We need a cover for the seams between the large arm links. Take the middle of the seam as zero. The fixed link has a round seat of 110 mm diameter from -7 to +6.5 mm, with eight countersunk screw heads flush in it. At -7 mm a shoulder of 112 to 114 mm diameter rises. The next link's face is at +7.5 mm, 111 to 114 mm across, and at three of the five seams it turns at up to 180° a second. The cover hides screws and gap, keeps oil and wipes out of the screw heads, and must not rub on the turning face. Where it turns, a lip seal further in does the real sealing. At the lowest seam, on the arm's foot, a split collar with a bore of 115.6 mm surrounds the cover up to -2 mm; its bolts also hold the arm down. Technicians must get at the screws without parting the joint, and the cover can only arrive over a 114 mm housing. 1000 a year.

A closed elastic ring needs no fastener and can be rolled aside for service, so I mould it in silicone, which stretches easily and stands up to disinfectant wipes.

The free bore is 107.8 mm, 2 % under the 110 mm seat, and that stretch holds it in place. To get there it passes over the 114 mm housing at about 6 % stretch, which silicone takes easily.

It is 14 mm wide. Against the shoulder at -7 it ends at +7, which covers the seat's edge and leaves 0.5 mm to the turning face. The wall is 2.6 mm, so the ring stands 0.6 to 2 mm proud of the links and fingers can roll it. The outer edges are rounded 0.6 mm. With a plain section, a simple two-part mould is enough.

The foot's seam limits the wall. The ring is moulded 113 mm outside and measures about 115.2 mm on the seat, 0.2 mm clear of the 115.6 mm collar all round. With a wall of 3.3 mm it would measure 116.5 mm there, so the collar would pinch it by almost 0.5 mm all round and could push it against the turning face. The collar also stands in front of the lower part of the screw heads there, so to take those screws out, support the arm and take the collar off first.

The part in build123d (millimetres):

```python
"""Large band."""

import math
from collections import namedtuple
from types import SimpleNamespace as Sizes
from build123d import *

Clip = namedtuple("Clip", "seat groove t back lug land")  # DIN 471 on a shaft; in a bore an inverted ring in a DIN 472 groove
LARGE = Sizes(
    name="Large", radius=57, length=147, port_z=72, port_x=72, seam_z=122, band=14, band_t=2,
    lid_r=56, lid_recess=88, lid_step=72, post_r=49, post_screw=3, lid_post=15,
    spigot=98, socket=9, coupling=(5, 14), dowel=(4, 10), dowel_r=42.5,
    flange_pocket=62, pocket_z=1, seal=(70, 78, 5), output_pcd=48, output_screw=(5, 20), shoulder=(67, 3), tube=(18, 15),
    bearing=(60, 90, 13), bearing_z=13.5, race=74, clamp=107, clamp_pcd=98, clamp_count=12, bearing_screw=(3, 12),  # RB 6013
    gear=25, spline=(85, 10), spline_pcd=75, spline_count=16, spline_screw=(4, 20), plate_rim=3, web=(60, 7),
    cup=(63, 24), cup_boss=(20, 40), cup_pcd=30, cup_count=8, cup_screw=(6, 12), cup_dowel_pcd=34,  # the faces of a CSG-25 cup
    ball=(30, 42, 7), ball_name="6806", stator=(88, 54, 20), rotor_seat=38, steady=(17, 23, 4), steady_name="6703",
    wave_clip=Clip(29, 27.6, 1.5, 3.4, 4.8, 2.6), star_clip=Clip(32, 30.3, 1.5, 3.6, 5.2, 1.5), bore_clip=Clip(42, 44.5, 1.75, 4.1, 4.1, 3.2),
    clutch=Sizes(d=42, t=0.6, waves=4, free=6.5, newtons=250), spoke=5, rear_bore=106, relief=10, pin_r=31, ring_r=20, bite=28,
    port_pocket=(22, 52), side_pocket=(36, 44, 16, 42), window=(17, 109, 14), way_x=54, lead=2.6, phase_lead=2.4,
    watts=550, rated=140, peak=200, momentary=369,
    grams=Sizes(outer=170, inner=130, spline=190, cup=65, wave=130, stator=620, rotor=180, ball=24, steady=4, pad=4))
SMALL = Sizes(
    name="Small", radius=40.5, length=120.5, port_z=62.5, port_x=51, seam_z=98.5, band=10, band_t=1.8,
    lid_r=39.5, lid_recess=60, lid_step=48, post_r=34, post_screw=2.5, lid_post=10,
    spigot=68, socket=7, coupling=(3, 10), dowel=(3, 8), dowel_r=29.5,
    flange_pocket=42, pocket_z=-2, seal=(50, 58, 4), output_pcd=32, output_screw=(3, 16), shoulder=(47, 2.5), tube=(10, 7),
    bearing=(40, 65, 10), bearing_z=11, race=52, clamp=77.5, clamp_pcd=71, clamp_count=8, bearing_screw=(2.5, 10),  # RB 4010
    gear=17, spline=(60, 6.5), spline_pcd=54, spline_count=12, spline_screw=(3, 14), plate_rim=2.5, web=(41, 5.5),
    cup=(44, 20), cup_boss=(10, 27.2), cup_pcd=19, cup_count=6, cup_screw=(5, 10), cup_dowel_pcd=21.5,  # the faces of a CSF-17 cup
    ball=(17, 26, 5), ball_name="6803", stator=(62, 36, 12), rotor_seat=24, steady=(9, 14, 4.5), steady_name="679",
    wave_clip=Clip(16, 15.2, 1, 2.2, 3.7, 2), star_clip=Clip(19, 18, 1.2, 2.5, 3.9, 2), bore_clip=Clip(26, 27.2, 1.2, 2.8, 2.8, 2),
    clutch=Sizes(d=26, t=0.4, waves=3, free=6.5, newtons=90), spoke=4, rear_bore=74, relief=8, pin_r=22.5, ring_r=12.5, bite=20,
    port_pocket=(15, 37), side_pocket=(25, 28, 10, 30), window=(12, 88, 10), way_x=38, lead=2, phase_lead=1.6,
    watts=120, rated=31, peak=54, momentary=108,
    grams=Sizes(outer=95, inner=65, spline=60, cup=28, wave=40, stator=200, rotor=50, ball=7, steady=2, pad=2))
GAP = 0.5
BAND_STRETCH = 0.02
PILOT_H = 2
CLAMP_GAP, HUB_GAP = 0.2, 0.3  # under clamp ring and output flange, so that they press on rings that may be 0.1 narrow
REAR_PLATE, REAR_RIM, BOARD_POST, BOARD_T = 8, 3, 15, 1.6
STAR_T = 2
STAR_DROP = 4.5
SHIM = 0.5
RING_H = 3
RING_PITCH = 4
END_TURNS = 3
LARGE.pedestal, SMALL.pedestal = Sizes(inner=22, start=85, end=145, pad="Thermal pad"), Sizes(inner=14.5, start=85, end=140, pad="Small thermal pad")
THERMAL_PAD = Sizes(t=2, squeezed=1.5, margin=0.5)
BOARD_R = 36.5
Socket = namedtuple("Socket", "x y facing high pitch peg", defaults=(2.2, 1.25, 0))
LARGE.sockets = {"port power": Socket(36, -3, 90, 7, 5.7, 8.6), "shaft power": Socket(0, -24, 90, 7, 5.7, 8.6), "port CAN": Socket(19, 15, 0),
                 "shaft CAN": Socket(13, 4, 180), "motor": Socket(23.2, 33, 0, 3, 3.5), "brake": Socket(-38, -17, 90), "encoder": Socket(19, -33, 300),
                 "wrist": Socket(-14, -9, 30, 4, 3.96)}
SMALL.sockets = {"port power": Socket(25.5, 4.5, 90, 4, 3.96), "shaft power": Socket(-1.5, -17, 90, 4, 3.96), "port CAN": Socket(12.5, 12, 0),
                 "shaft CAN": Socket(8.5, 2, 180), "motor": Socket(14.3, 25, 0, 3, 3, 4.7), "brake": Socket(-27, -11.5, 90), "encoder": Socket(13.3, -23, 300),
                 "tool": Socket(-8, -6, 30)}
Core = namedtuple("Core", "finish d u v plug pin row", defaults=(0,))
LARGE.harness = Sizes(name="Heavy", signal=(2.8, 0), power=[Core(finish, LARGE.lead, u, 1.5 * side, "power", side / 2, row)
                                                            for finish, u, row in (("red PVC", -2.5, -0.5), ("black PVC", 0.4, 0.5)) for side in (-1, 1)])
SMALL.harness = Sizes(name="Light", signal=(0, -1.4), power=[Core(finish, SMALL.lead, -1.2 * side, 0.7, "power", side / 2)
                                                             for finish, side in (("red PVC", 1), ("black PVC", -1))])
for j in (LARGE, SMALL):  # the stack of a module, from the output back
    j.mouth, j.rim, j.seat_r = j.band / 2 + GAP, j.band / 2 - GAP, j.radius - j.band_t
    j.port_r = j.radius - 1
    j.seal_z, j.hub_z = j.bearing_z - GAP - j.seal[2], j.bearing_z - PILOT_H
    j.clamp_z, j.recess_z = j.hub_z + CLAMP_GAP, j.hub_z - HUB_GAP
    j.shoulder_z = j.bearing_z + j.bearing[2]
    j.cup_z = j.shoulder_z + j.shoulder[1]
    j.spline_z = j.cup_z + j.cup[1]
    j.wave_z, j.front_z = j.spline_z + GAP, j.spline_z + j.spline[1]
    j.ball_z, j.web_z = j.front_z + 1, j.front_z + j.plate_rim
    j.lock_z = j.ball_z + j.ball[2]
    j.stator_z = j.web_z + j.web[1] + END_TURNS + 1
    j.spring_z = j.stator_z + j.stator[2]
    j.star_z = j.spring_z + END_TURNS + 1
    j.clip_z = j.star_z + STAR_T + SHIM
    j.rear_z = j.star_z + STAR_DROP
    j.deck_z = j.rear_z + REAR_PLATE
    j.rear_ball_z, j.ring_z = j.deck_z - j.ball[2], j.deck_z + GAP
    j.rotor_end, j.tube_end = j.ring_z + RING_H, j.ring_z + RING_PITCH + RING_H
    j.steady_z = j.rotor_end - j.steady[2]
    j.board_z = j.rear_z + REAR_RIM + BOARD_POST
    j.deck_r, j.plate_top = j.post_r - j.relief / 2, j.board_z - THERMAL_PAD.squeezed
    j.boss_z = j.board_z + BOARD_T + j.lid_post
    j.floor_x = j.port_x - j.socket
    j.phase_r = j.stator[0] / 2 - j.phase_lead / 2 - 0.7
    j.spread = (j.rear_bore / 2 - GAP) / BOARD_R
DOWN = (Align.CENTER, Align.CENTER, Align.MAX)


def drill(holes):
    """Sinks the holes into the part that is being built."""
    for h in holes:
        with Locations(h.at):
            Cylinder((h.d - h.pitch) / 2, h.depth, align=DOWN, mode=Mode.SUBTRACT)
            if h.thread:
                Cylinder(h.d / 2, h.thread, align=DOWN, mode=Mode.SUBTRACT)
            if h.sink:
                with Locations((0, 0, 0.2)):
                    Cone(h.d / 4, h.sink / 2 + 0.2, h.sink / 2 + 0.2 - h.d / 4, rotation=(0, 0, 40), align=DOWN, mode=Mode.SUBTRACT)


def corners(points):
    """Works out the corners of an outline of (r, z) or (r, z, c): c above 0 is a chamfer, below 0 a radius.
    Gives (r, z, radius of the arc that ends there), the radius above 0 where the outline turns left."""
    out = []
    for k, (r, z, *c) in enumerate(points):
        if not c:
            out.append((r, z, 0))
            continue
        here = Vector(r, z)
        back, ahead = ((Vector(*points[n % len(points)][:2]) - here).normalized() for n in (k - 1, k + 1))
        reach = c[0] if c[0] > 0 else -c[0] / math.tan(math.radians(back.get_angle(ahead)) / 2)
        a, b = here + back * reach, here + ahead * reach
        out += [(a.X, a.Y, 0), (b.X, b.Y, 0 if c[0] > 0 else math.copysign(c[0], -back.cross(ahead).Z))]
    return out


def outline(points, plane=Plane.XZ):
    """A sketch of a closed outline."""
    nodes = corners(points)
    with BuildSketch(plane) as sketch:
        with BuildLine():
            for a, b in zip(nodes[-1:] + nodes, nodes):
                if math.dist(a[:2], b[:2]) > 1e-6:
                    RadiusArc(a[:2], b[:2], -b[2]) if b[2] else Line(a[:2], b[:2])
        make_face()
    return sketch.sketch


def section(profile):
    """The half section of a turned piece from its (outside, inside) profiles, which both run up Z."""
    outside, inside = profile
    return outline(outside + (inside or [(0, outside[0][1]), (0, outside[-1][1])])[::-1])


def turned(profile, holes=()):
    with BuildPart() as part:
        revolve(section(profile), Axis.Z)
        drill(holes)
    return part.part


def ring(bore, d, z0, z1, c=0):
    edge = (c,) if c else ()
    return [(d / 2, z0, *edge), (d / 2, z1, *edge)], [(bore / 2, z0, *edge), (bore / 2, z1, *edge)]


j = LARGE

# Stretched onto its seat it measures 115.2 outside, and clears the foot's collar of 115.6
outside, inside = ring(round(2 * j.seat_r * (1 - BAND_STRETCH), 1), 2 * j.radius - 1, -j.band / 2, j.band / 2)

result = turned(([(*p, -0.6) for p in outside], inside))
```
